The vertical axis of a screwdriving robot is a channel with a ball screw and a slider inside. This part closes its lower end.

Datum: middle of the channel's rear face at its lower end; x right, y forward, z up.

- Channel: 96 mm wide, M3 threads in its end at x ±44, y 3.5 and 33.5.
- Ball screw's foot at x 19, y 23: a 608 bearing (8 × 22 × 7 mm), pressed on the journal, occupies z −7 to 0. It steadies the screw sideways and must be free to move lengthways as the screw warms.
- A rubber buffer with an M4 stud, 10 mm long, stands at x −24, y 28. A stalled drive and the slider's weight press on it with 520 N.
- A front cover lies against y 47 and is held by M3 screws at x ±22, z −5.
- Work passes below: nothing may reach under z −12.
- 200 a year.

One piece has to locate a bearing, stop the slider and hold the cover, so I mill it from 6061-T6: 96 × 47 × 10 mm, anodised. Ten millimetres holds the whole buffer stud and stays within the 12 mm allowed. The four M3 heads are sunk 3.5 mm into the underside, so nothing hangs lower.

The bearing's seat is 22 mm across and 8 mm deep, 1 mm more than the bearing. Bored to H7, measured after anodising, it leaves the outer ring 0 to 0.03 mm of play, so the ring can slide as the screw grows. Below it an 18 mm hole leaves a 2 mm lip.

The buffer load bends the plate between screws 88 mm apart. At the M4 hole, 520 × 20 × 68 / 88 = 8,040 N mm acts on 43 × 10² / 6 = 717 mm³, about 11 MPa. The section weakened by the bearing sees less. If the nearest M3 screw takes all 520 N, that is 103 MPa.

Two M3 threads in the front edge, 7 mm deep, take the cover.

The part in CadQuery (millimetres):

```python
"""Z foot plate. The origin is the brief's datum, but y runs to the rear: the front edge is at y -47."""

import cadquery as cq


def pm(half, middle=0):
    return (middle - half, middle + half)


PITCH = {3: 0.5, 4: 0.7, 5: 0.8, 6: 1}
CLEARANCE = {3: 3.4, 4: 4.5, 5: 5.5, 6: 6.6}
COUNTERBORE = {3: 6, 4: 7.5, 5: 9, 6: 11}
LEAD_IN = 0.5  # chamfer at the mouth of a seat
BUFFER_Z = 21
Z_W = 96
Z_FLOOR = 7
Z_END_T = 10
Z_PORTS = [(x, z) for x in pm(44) for z in (-3.5, 26.5)]
Z_DEPTH = 47
Z_COVER_X = pm(22)
Z_RAIL_X = -24
SCREW_X = 19
SCREW_Z = 16
BEARING_608 = (8, 12.5, 22, 7)
BEARING_CLEAR = 18
BEARING_FLOAT = 1


def tap(part, face, points, size, depth):
    """Blind threads; the core hole goes two pitches deeper."""
    part = part.copyWorkplane(face).pushPoints(points).hole(size, depth)
    return part.copyWorkplane(face).pushPoints(points).hole(size - PITCH[size], depth + 2 * PITCH[size])


Z_END_SCREWS = [(x, -Z_FLOOR - z) for x, z in Z_PORTS]

top = cq.Workplane("XY")
bottom = cq.Workplane("XY", origin=(0, 0, -Z_END_T))
front = cq.Workplane("XZ", origin=(0, -Z_DEPTH, 0))

middle = [(SCREW_X, -Z_FLOOR - SCREW_Z)]
plate = (
    cq.Workplane("XY")
    .box(Z_W, Z_DEPTH, Z_END_T)
    .edges("|Z")
    .fillet(1)
    .translate((0, -Z_DEPTH / 2, -Z_END_T / 2))
)
plate = plate.copyWorkplane(top).pushPoints(Z_END_SCREWS).hole(CLEARANCE[3])
plate = plate.copyWorkplane(bottom).pushPoints(Z_END_SCREWS).circle(COUNTERBORE[3] / 2).cutBlind(3.5)
plate = (
    plate.copyWorkplane(top)
    .pushPoints(middle)
    .cboreHole(BEARING_CLEAR, BEARING_608[2], BEARING_608[3] + BEARING_FLOAT)
    .faces(">Z")
    .edges(cq.selectors.RadiusNthSelector(-1))
    .chamfer(LEAD_IN)
)
plate = plate.copyWorkplane(top).pushPoints([(Z_RAIL_X, -Z_FLOOR - BUFFER_Z)]).hole(4)
plate = tap(plate, front, [(x, -Z_END_T / 2) for x in Z_COVER_X], 3, 7)

result = plate
```
